This part joins the encoder to the back of a servo motor and closes the joint to IP65 at up to 100 °C. We need 6,000 a year. Measure from the rear bracket's joint face, rearward positive, on the shaft axis.

- Rear bracket: an octagon 82 mm across flats, corners cut by 14.5 mm; a 76 mm bore, 7.5 mm deep, to centre in; M4 threads at (±33, ±29). Its 54 mm bearing hub stands 4 mm out of the joint.
- Encoder: hangs on a sprung plate whose two feet sit at (±32, 0), 6.2 mm behind the joint, each held by an M3 screw. The plate's middle, 56.5 mm across its corners, must move freely.
- Cover: seals on the same 6.2 mm plane, with M3 screws at (±16.5, ±28.5), each with a sealing washer under its head. Two 3 mm dowels at (24.5, 35) and (-24.5, -35) guide it on.

Loads are only screw tension and the encoder's small drag.

Everything here depends on two parallel faces and one true diameter, so I die-cast the body in A380 and turn both faces and the spigot.

The spigot is 75.96 mm across and 7 mm long, which leaves 0.5 mm at the bottom of the bracket's bore. A groove in it holds a 1.5 mm O-ring in 1.2 mm of room, a squeeze of 20 %.

A 57 mm hole passes the bearing hub with about 1.4 mm to spare and lets the sprung plate's middle hang free. Around it the web is 5.2 mm thick, and all six M3 threads run through that thickness. The spigot is cored to 70 mm, which keeps its wall thinner than the web.

Four 4.5 mm holes take the M4 screws. The dowel holes are blind and lie in the solid flange outside the spigot, so they open no path for water. The cover screws' four threads do open inward, and rely on the sealing washers under the screw heads.

The part in build123d (millimetres):

```python
"""Encoder base. z runs rearward along the shaft axis; the rear bracket's joint face lies at z = 158."""

from build123d import *

STOCK = 0.5
DRAFT = 1.5
CAST_R = 0.8
SPIGOT_PLAY = 0.04
GASKET_GAP = 0.8
GLAND_W = 2.0
GLAND_DEPTH = 1.2
CLEAR = {2.5: 2.9, 3: 3.4, 4: 4.5, 5: 5.5}
BRACKET_REAR = 158
COVER_FRONT = 165
BASE_REAR = COVER_FRONT - GASKET_GAP
SQUARE = 100
HALF = SQUARE / 2
DOWEL_D = 3
OCTAGON, OCTAGON_CUT, OCTAGON_R = 82, 14.5, 2
BASE_SPIGOT_D, BASE_SPIGOT_BORE, BASE_SPIGOT_Z, BASE_GLAND_Z, BASE_HOLE_D = 76, 70, 151, 155.2, 57
BASE_SCREW_X = 33
BASE_SCREW_Y = 29
NOTCH_W = 8.6
COVER_SCREW_X = 16.5
COVER_SCREW_Y = 28.5
COVER_DOWEL_AT, COVER_DOWEL_SUNK = (24.5, 35), 3.5  # two dowels carry the unscrewed cover clear of the encoder
TETHER_FOOT_R = 32


def four(x, y):
    return [(x, y), (-x, y), (-x, -y), (x, -y)]


BASE_SCREWS = four(BASE_SCREW_X, BASE_SCREW_Y)
COVER_SCREWS = four(COVER_SCREW_X, COVER_SCREW_Y)
COVER_DOWELS = four(*COVER_DOWEL_AT)[::2]
TETHER_FEET = [(TETHER_FOOT_R, 0), (-TETHER_FOOT_R, 0)]


def half_section(points):
    """A closed outline of (radius, z) or (radius, z, rounding), to revolve about z."""
    with BuildSketch(Plane.XZ) as sketch:
        Polygon(*[point[:2] for point in points], align=None)
        for r, z, rounding in [point for point in points if len(point) == 3]:
            fillet(sketch.vertices().sort_by_distance((r, z))[0], rounding)
    return sketch.sketch


def at_z(sketch, z):
    return Pos(0, 0, z) * sketch


def gland(d, z):
    """An O-ring groove from z rearward, in a spigot for a bore d."""
    r, root = (d - SPIGOT_PLAY) / 2, d / 2 - GLAND_DEPTH
    return [(r, z), (root, z), (root, z + GLAND_W), (r, z + GLAND_W)]


def octagon(notched=False):
    """The encoder's outline; the notches, for the heads of the base's screws, are the cover's and are not cut here."""
    with BuildSketch() as sketch:
        Rectangle(OCTAGON, OCTAGON)
        chamfer(sketch.vertices(), OCTAGON_CUT)
        fillet(sketch.vertices(), OCTAGON_R)
        for (x, y), (dx, dy) in zip(BASE_SCREWS, four(NOTCH_W, NOTCH_W)) if notched else ():
            SlotCenterPoint((x + dx, y + dy), (x, y), NOTCH_W, mode=Mode.SUBTRACT)
    return sketch.sketch


def base_casting():
    face, nose, end = BRACKET_REAR - STOCK, BASE_SPIGOT_Z - STOCK, BASE_REAR + STOCK
    spigot, rim, hole = BASE_SPIGOT_D / 2 + STOCK, BASE_SPIGOT_BORE / 2, BASE_HOLE_D / 2
    with BuildPart() as part:
        extrude(at_z(octagon(), face), end - face, taper=DRAFT)
        revolve(half_section([(0, nose), (spigot - 0.2, nose), (spigot, face, CAST_R), (spigot + 1.5, face), (spigot, end), (0, end)]), Axis.Z)
        revolve(half_section([(0, nose), (rim + 0.5, nose), (rim, BRACKET_REAR + 1, CAST_R), (hole, BRACKET_REAR + 1), (hole + 0.4, end), (0, end)]), Axis.Z, mode=Mode.SUBTRACT)
    return part.part


def base_contour():
    spigot = (BASE_SPIGOT_D - SPIGOT_PLAY) / 2
    return [(HALF, BRACKET_REAR), (spigot, BRACKET_REAR), (spigot, BASE_SPIGOT_Z + 0.4), (spigot - 0.4, BASE_SPIGOT_Z), (BASE_SPIGOT_BORE / 2 - 1, BASE_SPIGOT_Z)]


with BuildPart() as part:
    add(base_casting())
    revolve(half_section([*base_contour(), (0, BASE_SPIGOT_Z), (0, BASE_REAR), (HALF, BASE_REAR)]), Axis.Z, mode=Mode.INTERSECT)
    revolve(half_section(gland(BASE_SPIGOT_D, BASE_GLAND_Z)), Axis.Z, mode=Mode.SUBTRACT)
    with Locations((0, 0, BASE_REAR)):
        with Locations(BASE_SCREWS):
            Hole(CLEAR[4] / 2, BASE_REAR - BRACKET_REAR)
        with Locations(COVER_SCREWS + TETHER_FEET):
            Hole(1.5, BASE_REAR - BRACKET_REAR)
        with Locations(COVER_DOWELS):
            Hole(DOWEL_D / 2, COVER_DOWEL_SUNK + 1)

result = part.part
```
